- Joins a gear motor to the feed screw of a measuring drive and takes up small errors between their axes.
- Datum: the rear face of the screw's bearing; distances run toward the motor, in mm.
- Bearing: inner ring 4.3 across, turning; outer ring from 4.36, standing still. Only the inner one may be touched.
- Feed screw: Ø2.98, ends at 3.5, with a flat 1.2 from the axis between 0.9 and 3.5.
- Motor shaft: Ø2, starts at 6.9, with a flat 0.8 from the axis on the same side. The motor's boss is at 10.5.
- Torque: 15 N·mm at stall, both ways; up to 140 rpm. No backlash.
- Bearing seats and motor bore are machined in one line, so the errors are a few hundredths.
- Room: it goes in through a bore of 8.5.
- Volume: 3,000 a year.

With 10.5 mm between bearing and motor there is little room for a coupling in several parts. I turn one piece from 7075 aluminium and make it flexible with slits, so it has no backlash.

It is 8 mm across, to pass the 8.5 mm bore, and 10 mm long, which leaves 0.5 mm to the motor's boss. A collar 4.1 mm across and 0.5 mm long meets the inner ring and holds the body off the outer one.

The four slits lie in the gap between the two shaft ends. Each is 0.4 mm wide and cut 6 mm deep, so a web 2 mm high is left at the rim. The first two webs lie opposite each other, and the next two are turned by 90°. The coupling can therefore bend in both directions and take up a small offset.

The bore is 3 mm for the screw and runs on through the slits, then 2 mm for the motor shaft. An M1.6 set screw bears on each flat, so the torque doesn't rely on friction alone.

CAD program (CadQuery, mm):

```python
"""Coupling, along the x axis toward the motor; the brief's datum, the bearing's rear face, is at x = 49.5."""

import cadquery as cq

FRONT_WALL = 11.5
MID_WALL = (45, 48.7)
BEARING, BEARING_FLANGE = (3, 7, 3), (8.1, 0.8)  # F683ZZ
BEARING_SPLIT = 4.3
BEARINGS_X = (FRONT_WALL - 1 - BEARING[2], MID_WALL[1] + BEARING_FLANGE[1] - BEARING[2])
COLLAR_D, COLLAR_L, LEAD_IN = BEARING_SPLIT - 0.2, 0.5, 0.25  # the collar touches the inner ring only
COUPLING_X, COUPLING_D, COUPLING_STEP, COUPLING_SCREWS = (BEARINGS_X[1] + BEARING[2], 59.5), 8, 56.2, (51.6, 58)
COUPLING_SLITS, SLIT, SLIT_PAST = ((53.3, 0), (54.2, 180), (55.1, 90), (56, 270)), 0.4, 2
MOTOR_SHAFT = 2
SMALL_TAP = 1.6


def rod(d, span):
    """A cylinder along the x axis."""
    return cq.Workplane("YZ", origin=(span[0], 0, 0)).circle(d / 2).extrude(span[1] - span[0])


coupling = (
    rod(COUPLING_D, (COUPLING_X[0] + COLLAR_L, COUPLING_X[1]))
    .edges("%CIRCLE")
    .chamfer(LEAD_IN)
    .union(rod(COLLAR_D, COUPLING_X))
    .cut(rod(BEARING[0], (COUPLING_X[0], COUPLING_STEP)))
    .cut(rod(MOTOR_SHAFT, COUPLING_X))
)

for x, turn in COUPLING_SLITS:
    slit = (
        cq.Workplane("XY", origin=(x, 0, -SLIT_PAST))
        .box(SLIT, COUPLING_D, COUPLING_D + SLIT_PAST, centered=(True, True, False))
        .rotate((0, 0, 0), (1, 0, 0), turn)
    )
    coupling = coupling.cut(slit)

screws = (
    cq.Workplane("XZ")
    .pushPoints([(x, 0) for x in COUPLING_SCREWS])
    .circle(SMALL_TAP / 2)
    .extrude(COUPLING_D)
)
coupling = coupling.cut(screws)

result = coupling
```
